Please draw the lever that turns a gripper's crank.

Take the crank's axis as the origin and the lever's underside as z = 0; it runs 0.1 mm above a bush flange 12 mm across. The crank's 6 mm shaft has a shoulder at z = 0, on which the lever sits, and ends in a 3.9 mm square that stands up to z = 5.7, with an M2 thread in its end for a screw and a 6 mm washer, which must clamp the lever firmly. A link 1.5 mm thick, its middle at z = 6.9, works on a 3 mm shoulder screw with an M2 × 4 thread, 9 mm from the axis and square to one of the crank's flats. The lever swings 35° to each side of the position where it points at the arm's lid; the lid's inner face is 13 mm from the axis.

The link pulls with 30 N at most. It opens and shuts for every plate moved. Yearly need 400.

The height comes first: 6 mm, so that the lever stands 0.3 mm above the crank's square and the washer presses on the lever, not on the crank. It also brings the link to its level on the 2 mm shoulder.

In plan it is the hull of a 10 mm circle round the square hole and a 6 mm circle round the pin, 9 mm apart. The 4 mm square leaves 2.2 mm of wall at its corners for a torque of 30 × 9 = 270 N mm. The far end reaches 12 mm from the axis and passes the lid with 1 mm to spare.

I mill it from C360 brass, which cuts cleanly at this size and takes a fine M2 thread. The thread goes right through, and the screw uses 4 mm of it. The square hole is drilled and then broached, since a milling cutter would leave round corners that foul the crank's square. It has 0.1 mm of play on the crank.

The model, in build123d:

```python
"""Crank lever."""

from build123d import *

CRANK_SQUARE = 4
LEVER_R = 9
LEVER_T = 6
HIGH = (Align.CENTER, Align.CENTER, Align.MAX)
UP = (0, 0, 1)


def on(way, level, points):
    """Places on a face that looks along way and lies at level; points are the other two coordinates."""
    k = [abs(v) for v in way].index(1)
    return [Plane((*p[:k], level, *p[k:]), x_dir=(k != 0, k == 0, 0), z_dir=way).location for p in points]


def drill(places, d, depth):
    with Locations(*places):
        Cylinder(d / 2, depth, align=HIGH, mode=Mode.SUBTRACT)


with BuildPart() as lever:
    with BuildSketch():
        Circle(5)
        with Locations((0, -LEVER_R)):
            Circle(3)
        make_hull()
        Rectangle(CRANK_SQUARE, CRANK_SQUARE, mode=Mode.SUBTRACT)
    extrude(amount=LEVER_T)
    drill(on(UP, LEVER_T, [(0, -LEVER_R)]), 2, LEVER_T)

result = lever.part
```
